A hardened steel axle of 1.98 mm turns at up to 950 rpm in a glass-filled nylon boss and needs a bearing there that lasts the life of a servo. The boss is 4.85 mm across, with a 3.17 mm hole running 1.9 mm down from its top face, and a motor pinion spins 0.3 mm below the hole's lower end. The axle presses sideways with about 20 N at stall, and a 3 mm collar on it, 0.35 mm above the boss, needs a face to run on. Grease is put in once; 50,000 a year.

About 20 N on a bore 2.1 mm long is some 5 MPa, which greased phosphor bronze carries easily. A ball bearing wouldn't fit: the boss leaves only 0.84 mm of wall round its hole as it is.

The bush is turned from bar and reamed to 2.0 mm, which gives the axle 0.02 mm of play. It is 3.2 mm outside, a press of 0.03 mm, and knurled there so that it holds in a moulded hole that varies. The body is 1.8 mm long in a 1.9 mm hole, so it can't reach down to the spinning pinion. A flange, 4.2 mm across and 0.3 mm high, sets the depth when the bush is pressed in. It is also the thrust face, and leaves a gap of 0.05 mm below the collar.

CAD program (CadQuery, mm):

```python
"""Tower bush, drawn upside down: in the boss its flange is on top. The knurl is drawn plain."""

import cadquery as cq

SEAM = 0.1  # chamfer on the rims
SMALL_CHAMFER = 0.15
BORE_D = 2.0
BUSH_RIM = 0.5
BUSH_FLANGE_H = 0.3
TOWER_BUSH = (3.2, 1.8, BUSH_FLANGE_H)
BORE_CHAMFER = 0.15


def bush_profile(diameter, length, flange_h):
    """Outside of a bush as (radius, z), from the flange up; the flange's seat is z = 0."""
    r, flange_r = diameter / 2, diameter / 2 + BUSH_RIM
    return [(flange_r - SEAM, -flange_h), (flange_r, SEAM - flange_h), (flange_r, 0), (r, 0), (r, length - SMALL_CHAMFER), (r - SMALL_CHAMFER, length)]


def bush(diameter, length, flange_h):
    r, c = BORE_D / 2, BORE_CHAMFER
    return (
        cq.Workplane("XZ")
        .polyline([(r, c - flange_h), (r + c, -flange_h), *bush_profile(diameter, length, flange_h), (r + c, length), (r, length - c)])
        .close()
        .revolve(360, (0, 0, 0), (0, 1, 0))
    )


result = bush(*TOWER_BUSH)
```
